- Two short posts hold up the beam under a conveyor's two chain rails, near the loading end of a crate washer.
- Below: a level cross rail of 50 mm square tube, corner radius 4 mm. The posts stand on its top, 225 mm either side of the machine's centre line.
- Above: the beam's underside, 167 mm higher at the post's axis. It falls 12.5° toward the loading end. The beam is 40 mm wide along the travel, with corners of 4 mm radius, and ends 240 mm from the centre line.
- The returning chains pass between the posts, their outer edges 191 mm from the centre line.
- Loads on each post: 250 N down, and 137 N of chain drag along the travel, acting 226 mm above the cross rail.
- Hosed daily; beam and cross rail are 304 stainless.
- Make 80 a year.

Chain drag loads the post more than weight does. Weight gives 250 / 254 mm² = 1 MPa; drag gives 137 N × 226 mm / 2,750 mm³ = 11 MPa at the foot. I therefore use rectangular tube, 40 × 30 × 2 mm, with its 40 mm side along the travel.

That side also matches the beam's width, and it fits on the 42 mm flat of the cross rail. Across the machine the post is 30 mm wide: its outer side is flush with the beam's end, and its inner side stands 19 mm clear of the returning chain.

The foot is sawn square. The top is cut at 12.5°, so that the tilted beam lies flat on it and the seams along the 40 mm sides have no wedge-shaped gap to fill. The front and back walls stand under the beam's rounded corners: there the gap opens from 0.8 mm at the wall's inner face to 4 mm at the beam's edge, and must be filled with filler rod. On its axis the post is 167 mm long. The cut does not lean sideways, so both posts are alike. 304 is chosen to weld to the parts above and below.

The part in build123d (millimetres):

```python
"""Trestle post.

The middle of its foot is the origin; x runs across the machine, y toward the loading end, z up.
The tunnel is the washer's housing, which slopes as the beam does.
"""

import math
from types import SimpleNamespace as Sizes
from build123d import *

RIB_W, RIB_H = 40, 30  # tube of the tunnel's inner frames
TUBE_WALL, TUBE_R = 2, 4
SLOPE = 12.5
SIN, COS, TAN = (f(math.radians(SLOPE)) for f in (math.sin, math.cos, math.tan))
TUNNEL_Y, TUNNEL_Z = -145, 1458
ALONG, UP = Vector(0, COS, -SIN), Vector(0, SIN, COS)
PITCH = 63.5
TEETH = 8
PITCH_R = PITCH / 2 / math.sin(math.pi / TEETH)
LINK = Sizes(width=42, height=28.6, nose=26, gap=16, barrel=24, pin=8, cleat=23, cleat_w=14, cleat_l=22, back=10)
SHAFT_H = 132
STRIP = Sizes(w=54, floor=8, rim=6, groove=44, count=3, gap=6, screws=(60, 160))  # wear strips
RAIL_H = 20
RAIL_TOP = SHAFT_H + PITCH_R - LINK.height / 2 - STRIP.floor
CROSS_H = RAIL_TOP - RAIL_H - RIB_H / 2
TAIL_TOP = 385
TRESTLE_Y = 4600


def tunnel_point(x, u, h):
    return Vector(x, TUNNEL_Y, TUNNEL_Z) + ALONG * u + UP * h


def tunnel_u(y, h):
    """How far along the tunnel its level h passes over y."""
    return (y - TUNNEL_Y - h * SIN) / COS


def tunnel_z(y, h):
    """How high the tunnel's level h lies over y."""
    return tunnel_point(0, tunnel_u(y, h), h).Z


length = tunnel_z(TRESTLE_Y, CROSS_H - RIB_H / 2) - TAIL_TOP
wide = RIB_H
high = RIB_W
mitre = SLOPE

with BuildPart() as tube:
    with BuildSketch():
        RectangleRounded(wide, high, TUBE_R)
        RectangleRounded(wide - 2 * TUBE_WALL, high - 2 * TUBE_WALL, TUBE_R - TUBE_WALL, mode=Mode.SUBTRACT)
    extrude(amount=length + high * bool(mitre))
    if mitre:
        split(bisect_by=Plane(Location((0, 0, length), (-mitre, 0, 0))), keep=Keep.BOTTOM)

result = tube.part
```
